The elbow housing of a small robot arm is open at the back, where its motor and cables go in. This part closes it. Dimensions run from the elbow's pivot axis, at mid width.

- The housing's flat rear face is 46 mm behind the axis. Its outline is 104 mm wide and runs from 59 mm below to 95 mm above the axis, with rounded corners.
- It has six M4 threads, 9 mm deep: at ±38.5 mm across and 84 up, ±45 across and 21 up, ±38.5 across and 48 down.
- A rubber seal between the two is 0.8 mm thick when squeezed.
- Inside, a motor ends 85.5 mm behind the axis, and a cable loop reaches 92 mm.
- The elbow swings in a fork: stay within 116 mm of the axis and 122 mm of width.
- Water jets and knocks; its colour must match the arm's.
- 400 a year, at low tooling cost.

The part is a deep, closed shell that carries little load, and 400 a year does not pay for a die. I sand cast it in A356 round one core, with a 4.5 mm wall at the back. The draft thins the two flat sides from 4.3 mm at the rim to 3.7 mm near the back.

The back lies 98.5 mm behind the pivot, so its inner face is at 94 mm and clears the cable loop by about 2 mm. The upper rear corner reaches 113 mm from the axis, inside the 116 allowed.

The sides lean in by 1° from the seam so that the pattern leaves the sand. The rim is milled flat for the seal, and its outline is drawn 0.2 mm inside the housing's. Sand castings of this size vary by half a millimetre or more, so the cap can still stand a little proud at the seam; the fork has room for that.

Long screws from the back would be awkward. Each M4 screw instead sits on a seat 9 mm above the rim, at the bottom of a 10 mm flute that opens to the outside. A 16 mm screw then has 16 − 9 − 0.8 = 6.2 mm in the thread.

CAD program (FreeCAD, mm):

```python
"""Elbow cap."""

import math
import FreeCAD as App
import Part
from FreeCAD import Vector

DRAFT = math.tan(math.radians(1))
STOCK = 2  # left on machined faces
WALL = 4.5
PRINT = 22  # how far a core stands out of its casting
GASKET_GAP = 0.8
CLEAR = {3: 3.4, 4: 4.5, 5: 5.5, 6: 6.6, 10: 11}
ELBOW_HALF = 52
ELBOW_EDGE = 14
ELBOW_BACK = 46
ELBOW_SIDE = [(-104, 75, 20), (-104, 15, 20), (-62, -13, -8), (0, 0, 54), (40, -39, 20), (66, -26, 32), (70, 40, 28.5), (54, 70, 24.7)]
ELBOW_CROWN = [(-104, 74, 7), (-104, 16, 7), (-68, -12, -21), (0, 0, 47.5), (38, -36, 12), (62, -24, 23), (68, 38, 17), (52, 69, 12)]
CAP_SCREWS = [(38.5, 84, 45), (45, 21, 0), (38.5, -48, -45)]  # y, z and the way its flute opens, on each side
ELBOW_SEAM = [(39, -44.9, 13), (37, 79.2, 15), (0, 44.7, 50), (-37, 79.2, 15), (-39, -44.9, 13), (0, -8.8, 50)]  # y, z, radius: the outline where the cap meets the housing
CAP_LENGTH, CAP_STEP = 52, 0.2  # the cap lies so far inside that outline
CAP_SEAT = 9
FLUTE_D = 10


def raised(place, height):
    return place * App.Placement(Vector(0, 0, height), App.Rotation())


CAP_SEAM = App.Placement(Vector(ELBOW_BACK, 0, 0), App.Rotation(Vector(0, 1, 0), Vector(0, 0, 1), Vector(1, 0, 0)))
CAP_POINTS = [(s * y, z, way if s > 0 else 180 - way) for y, z, way in CAP_SCREWS for s in (1, -1)]


def runs(circles, inset=0):
    """The arcs and straights of a line that runs anticlockwise round the circles: seven stations (x, y, heading) on each."""
    circles = [(x, y, r - inset) for x, y, r in circles]
    pairs = list(zip(circles, circles[1:] + circles[:1]))
    ways = [math.atan2(b[1] - a[1], b[0] - a[0]) - math.asin((b[2] - a[2]) / math.dist(a[:2], b[:2])) for a, b in pairs]
    on = lambda c, way: (c[0] + c[2] * math.sin(way), c[1] - c[2] * math.cos(way), way)
    out = []
    for k, (a, b) in enumerate(pairs):
        sweep = (ways[k] - ways[k - 1]) % math.tau - math.tau * (a[2] < 0)
        out.append([on(a, ways[k - 1] + sweep * i / 6) for i in range(7)])
        p, q = on(a, ways[k]), on(b, ways[k])
        out.append([(p[0] + (q[0] - p[0]) * i / 6, p[1] + (q[1] - p[1]) * i / 6, ways[k]) for i in range(7)])
    return out


def spline(points, start, end):
    """A cubic through seven evenly timed points, with the given velocities at its ends."""
    speeds = [start] + [(q - p) * 0.5 for p, q in zip(points, points[2:])] + [end]
    for _ in range(40):
        for i in range(1, 6):
            speeds[i] = ((points[i + 1] - points[i - 1]) * 3 - speeds[i - 1] - speeds[i + 1]) * 0.25
    after = [p + v * (1 / 3) for p, v in zip(points, speeds)]
    before = [p - v * (1 / 3) for p, v in zip(points, speeds)]
    poles = [points[0], after[0]] + [after[i] * 2 - before[i + 1] for i in range(1, 6)] + [before[6], points[6]]
    curve = Part.BSplineCurve()
    curve.buildFromPolesMultsKnots(poles, [4, 1, 1, 1, 1, 1, 4], [float(i) for i in range(7)], False, 3)
    return curve.toShape()


def outline(circles, inset=0, crown=None, share=0):
    """The wire along that line; with a crown, the line is drawn a share of the way toward it."""
    edges = []
    if crown is None:
        for k, r in enumerate(runs(circles, inset)):
            a, b, c = [Vector(r[i][0], r[i][1], 0) for i in (0, 3, 6)]
            edges.append((Part.LineSegment(a, c) if k % 2 else Part.Arc(a, b, c)).toShape())
        return Part.Wire(edges)
    for low, high in zip(runs(circles, inset), runs(crown, inset)):
        points = [Vector(a[0], a[1], 0) * (1 - share) + Vector(b[0], b[1], 0) * share for a, b in zip(low, high)]
        step = sum((q - p).Length for p, q in zip(points, points[1:])) / 6
        ways = []
        for i in (0, 6):
            way = Vector(math.cos(low[i][2]), math.sin(low[i][2]), 0) * (1 - share) + Vector(math.cos(high[i][2]), math.sin(high[i][2]), 0) * share
            way.normalize()
            ways.append(way * step)
        edges.append(spline(points, *ways))
    return Part.Wire(edges)


def loft(wires):
    return Part.makeLoft(wires, True, False, False, 8)


def slab(circles, levels, crown=None):
    """A body that is the same on both sides of XZ, through levels (half width, inset, share)."""
    upright = App.Rotation(Vector(1, 0, 0), 90)
    half = loft([outline(circles, inset, crown, share).transformed(App.Placement(Vector(0, -y, 0), upright).toMatrix()) for y, inset, share in levels])
    return half.fuse(half.mirror(Vector(0, 0, 0), Vector(0, 1, 0)))


def rounded(half, edge, inset=0, step=5):
    """Levels of a slab whose edges turn in toward the crown over the last few millimetres."""
    count = round((half - edge) / step)
    straight = [((half - edge) * k / count, 0) for k in range(count)]
    bend = [(half - edge + edge * math.sin(a) / math.sin(math.radians(84)), (1 - math.cos(a)) / (1 - math.cos(math.radians(84)))) for a in map(math.radians, (0, 17, 34, 51, 68, 84))]
    return [(y, inset + y * DRAFT, share) for y, share in straight + bend]


def layer(wire, below, above, place):
    body = Part.Face(wire).extrude(Vector(0, 0, below + above))
    return body.transformed(raised(place, -below).toMatrix())


def posts(places, d, above, below):
    return [Part.makeCylinder(d / 2, above + below).transformed(raised(place, -below).toMatrix()) for place in places]


def block(x, y, z):
    return Part.makeBox(x[1] - x[0], y[1] - y[0], z[1] - z[0], Vector(x[0], y[0], z[0]))


def elbow_whole(inset=0):
    """Housing and cap as one body."""
    return slab(ELBOW_SIDE, rounded(ELBOW_HALF - inset, ELBOW_EDGE - inset / 2, inset), ELBOW_CROWN)


def elbow_cap_skin():
    """It leaves the sand toward its seam, so its sides lean in from there."""
    skin = loft([outline(ELBOW_SEAM, CAP_STEP + h * DRAFT).transformed(raised(CAP_SEAM, GASKET_GAP - STOCK + h).toMatrix()) for h in (0, CAP_LENGTH + 2 * STOCK)])
    return skin.common(elbow_whole())


CAP_PLACES = [CAP_SEAM * App.Placement(Vector(y, z, 0), App.Rotation(Vector(0, 0, 1), way)) for y, z, way in CAP_POINTS]
CAP_SEATS = [raised(place, GASKET_GAP + CAP_SEAT) for place in CAP_PLACES]


def elbow_cap_room():
    room = elbow_whole(WALL).common(block((ELBOW_BACK - PRINT, 120), (-99, 99), (-99, 120)))
    boss = outline([(0, 0, FLUTE_D / 2 + 3.5), (12, 0, FLUTE_D / 2 + 3.5)])
    return room.cut([layer(boss, STOCK - GASKET_GAP, 60, place) for place in CAP_PLACES])


cap = elbow_cap_skin()
cap = cap.cut(elbow_cap_room())
cap = cap.cut(block((0, ELBOW_BACK + GASKET_GAP), (-99, 99), (-99, 120)))

# screw flutes
flute = outline([(0, 0, FLUTE_D / 2), (12, 0, FLUTE_D / 2)])
cap = cap.cut([layer(flute, 0, 44, place) for place in CAP_SEATS])

# cap screws
cap = cap.cut(posts(CAP_SEATS, CLEAR[4], 0.5, CAP_SEAT + 0.5))

result = cap.removeSplitter()
Part.show(result)
```
